This part tops the post of a sprue picker and carries the fixed half of its hand-turned swivel; 300 are needed a year. Measured from the swivel axis, the swivel seat above has a pilot 65.6 mm across and 3 mm deep, and four M8 threads, 10 mm deep, at x ±47, y ±51. A 16 mm stop post with an M8 thread stands at y 91. Below, a 125 x 75 mm steel box tube leaning 10 degrees is welded on; its cut end covers 127 x 75 mm, centred at x -2, with 3 mm fillets. A 50 mm nut turns in the middle. Expect about 80 N m of tipping moment, hand knocks on the stop, and oil mist.

The part is flat and gets welded to a steel tube, so it is laser-cut from 12 mm S235 plate, drilled, and powder coated with the base. A 66 mm bore locates the seat's pilot and lets the 50 mm nut turn.

Four 9 mm holes take M8 screws from below. At y 51 a 16 mm washer starts at 43 mm and the fillet ends at 40.5, which leaves 2.5 mm. The tipping moment gives 80 / 0.094 / 2, about 430 N a screw. With 12 mm of plate, an M8 x 22 screw and its washer still put 8.4 mm of thread into the seat.

The outline is a 160 mm disc cut to 122 mm wide, which leaves 5.5 mm of metal outside the holes. A 26 mm lug runs out to y 104 under the stop post, with 10 mm radii at its root, where a knock bends it.

The part in OpenSCAD (millimetres):

```openscad
// Base flange.

$fn = 180;

CLEAR_8 = 9;
PLATE_T = 12;
FLANGE_W = 122;
LUG_W = 26;
STOP_R = 91;
SEAT_HOLES = [for (x = [-47, 47], y = [-51, 51]) [x, y]];
SWIVEL_D = 160;
PILOT_D = 66;
LUG_CORNER_R = 8;
LUG_ROOT_R = 10;
eps = 0.01;

// Holes from the spots up along z.
module hole(d, spots, depth) {
    for (at = spots)
        translate([at[0], at[1], -eps])
            cylinder(d = d, h = depth + 2 * eps);
}

// A rectangle from corner to corner, its corners rounded by r.
module plate(xs, ys, r = 0) {
    offset(r = r)
        offset(delta = -r)
            translate([xs[0], ys[0]])
                square([xs[1] - xs[0], ys[1] - ys[0]]);
}

function both(size) = [-size / 2, size / 2];

module face() {
    difference() {
        // Round the inner corners where the lug meets the flange.
        offset(r = -LUG_ROOT_R)
            offset(delta = LUG_ROOT_R)
                union() {
                    intersection() {
                        circle(d = SWIVEL_D);
                        square([SWIVEL_D + 2, FLANGE_W], center = true);
                    }
                    plate(both(LUG_W), [0, STOP_R + LUG_W / 2], LUG_CORNER_R);
                }
        circle(d = PILOT_D);
    }
}

difference() {
    linear_extrude(height = PLATE_T)
        face();
    hole(CLEAR_8, concat(SEAT_HOLES, [[0, STOP_R]]), PLATE_T);
}
```
